- Seals a small D-sub socket on the outside of a robot's forearm cover.
- Datum: centre of the socket.
- Socket flange: 30.8 × 12.5 mm, flat, with two 3.2 mm screw holes 25 mm apart.
- Cover: a flat wall with a cut-out of 20.1 × 11.5 mm, corners R2, and the same two holes.
- The screws draw the flange down to 1 mm from the wall.
- The wall is bordered by rounded corners, so the seal may be no longer than the flange. Across the flange's height the wall is flat for at least 8.5 mm to either side of the centre.
- IP40, indoors, 5 to 40 °C. The screws may be undone and done up again in service.
- 600 a year.

The gap is 1 mm, so a 1.2 mm sheet is squeezed by a sixth. Silicone is soft enough for two small screws and recovers when they are undone. A steel-rule die cuts the outline and the opening in one stroke.

The opening repeats the cover's cut-out. Separate screw holes would leave webs of only 0.85 mm beside it, which tear on the die. A slot 3.2 mm wide therefore runs from one screw to the other and joins holes and opening.

Length equals the flange, 30.8 mm. Height is 16 mm, more than the flange: trimmed to 12.5 mm, the long sides would be strips of 0.5 mm that nobody could cut or lay straight. At 16 mm they are 2.25 mm wide. Only the inner 0.5 mm is pressed there, which should keep out a 1 mm wire but would not hold back water.

The part in CadQuery (millimetres):

```python
"""Socket gasket. Under the flange of the forearm's user socket."""

import cadquery as cq

GASKET_T = 1.2

D_SUB_E = (30.8, 25, 19.3)
D_SUB_BODY, D_SUB_PLAY = 10.7, 0.8


def d_sub_cutout(shell, thickness):
    return (
        cq.Workplane("XY")
        .rect(shell[2] + D_SUB_PLAY, D_SUB_BODY + D_SUB_PLAY)
        .extrude(thickness)
        .edges("|Z")
        .fillet(2)
    )


slot = cq.Workplane("XY").slot2D(D_SUB_E[1] + 3.2, 3.2).extrude(GASKET_T)

result = (
    cq.Workplane("XY")
    .rect(D_SUB_E[0], 16)
    .extrude(GASKET_T)
    .edges("|Z")
    .fillet(2)
    .cut(d_sub_cutout(D_SUB_E, GASKET_T))
    .cut(slot)
)
```
